- Covers the output face of the servo that rolls a robot's forearm, and shows that joint's zero position.
- Datum: the output axis on the case's face, z outward, mm.
- Case face: 40.5 x 20.5, corners R1.5, reaching 10.25 past the axis at one end and 30.25 at the other (-x). A 12 mm boss stands 1 high round the shaft.
- M1.6 threads, 5.5 deep, at (8.5, ±8.5) and (-28.5, ±8.5).
- The horn, a 19 mm disc, turns from z 2.25 to 5.25. Its screw tips end level with its underside, on a 14 circle.
- The wrist's rear face, 24 x 30.5, turns ±135° at z 4.25 and has its own zero mark in the middle of one short edge, which lies toward +y when the joint is at zero.
- No drive torque passes through this part; it sees fingers and rubbing cables.
- Quantity: 200 a year.

Everything has to fit under a horn that turns 2.25 mm above the case. The plate is therefore 2 mm thick there, which leaves 0.25 mm. A shallow recess, 0.5 mm deep and 17 mm across, gives the horn's screw tips more room.

Outside the horn there is space up to the wrist at 4.25 mm. A collar and a pad rise to 2.9 mm there. The collar starts 0.3 mm outside the horn's edge and screens the gap under it from fingers and cables.

The plate overhangs the case by 0.6 mm all round, which hides small errors in fit. Four M1.6 screws hold it. Their heads sit in counterbores with 1 mm of resin under them, so they stay below the pad's top. A groove in the long edge, in line with the output axis, is the zero mark. The load is slight and the shape stepped, so it is a resin print, made lying flat.

CAD program (CadQuery, mm):

```python
"""Front plate. Lies on the J4 servo's output face, at z = 0."""

import cadquery as cq

SERVO_L = 40.5
SERVO_W = 20.5
SERVO_R = 1.5
SERVO_MID = SERVO_W / 2 - SERVO_L / 2
CASE_SCREW_ACROSS, CASE_SCREW_TAIL = 8.5, 28.5  # M1.6 in the corners of both faces
TAIL_HOLES = [(-CASE_SCREW_TAIL, s * CASE_SCREW_ACROSS) for s in (1, -1)]
CASE_HOLES = TAIL_HOLES + [(CASE_SCREW_ACROSS, s * CASE_SCREW_ACROSS) for s in (1, -1)]
SERVO_BOSS_D = 12
HORN_D = 19
HORN_CIRCLE = 14
M16_HOLE = 1.9
M16_HEAD = 3.4
TICK_W = 0.6
TICK_DEPTH = 0.4
PLATE_MARGIN = 0.6
FRONT_PLATE_T = 2
PAD_FROM, PAD_TO, PAD_H = -20, -6, 0.9  # over the J4 gears; a collar as high stands round the horn
FRONT_SEAT = 1

top = cq.Workplane("XY", origin=(0, 0, FRONT_PLATE_T))
pad_top = top.workplane(offset=PAD_H)

pad = (
    top.center((PAD_FROM + PAD_TO) / 2, 0)
    .rect(PAD_TO - PAD_FROM, SERVO_W - 0.4)
    .extrude(PAD_H)
    .edges("|Z")
    .fillet(1.5)
    .union(top.circle(SERVO_W / 2 + PLATE_MARGIN - 0.1).extrude(PAD_H))
    .cut(top.circle(HORN_D / 2 + 0.3).extrude(PAD_H))
)

# zero mark
tick = (
    cq.Workplane("XY")
    .center(0, SERVO_W / 2 + PLATE_MARGIN)
    .rect(TICK_W, 2 * TICK_DEPTH)
    .extrude(FRONT_PLATE_T + PAD_H)
)

plate = (
    cq.Workplane("XY")
    .center(SERVO_MID, 0)
    .rect(SERVO_L + 2 * PLATE_MARGIN, SERVO_W + 2 * PLATE_MARGIN)
    .extrude(FRONT_PLATE_T)
    .edges("|Z")
    .fillet(SERVO_R + PLATE_MARGIN)
    .faces(">Z")
    .edges()
    .fillet(0.5)
    .union(pad)
    .copyWorkplane(top)
    .pushPoints([(0, 0)])
    .cboreHole(SERVO_BOSS_D + 0.2, HORN_CIRCLE + 3, 0.5)
    .copyWorkplane(pad_top)
    .pushPoints(CASE_HOLES)
    .cboreHole(M16_HOLE, M16_HEAD, FRONT_PLATE_T + PAD_H - FRONT_SEAT)
    .cut(tick)
)

result = plate
```
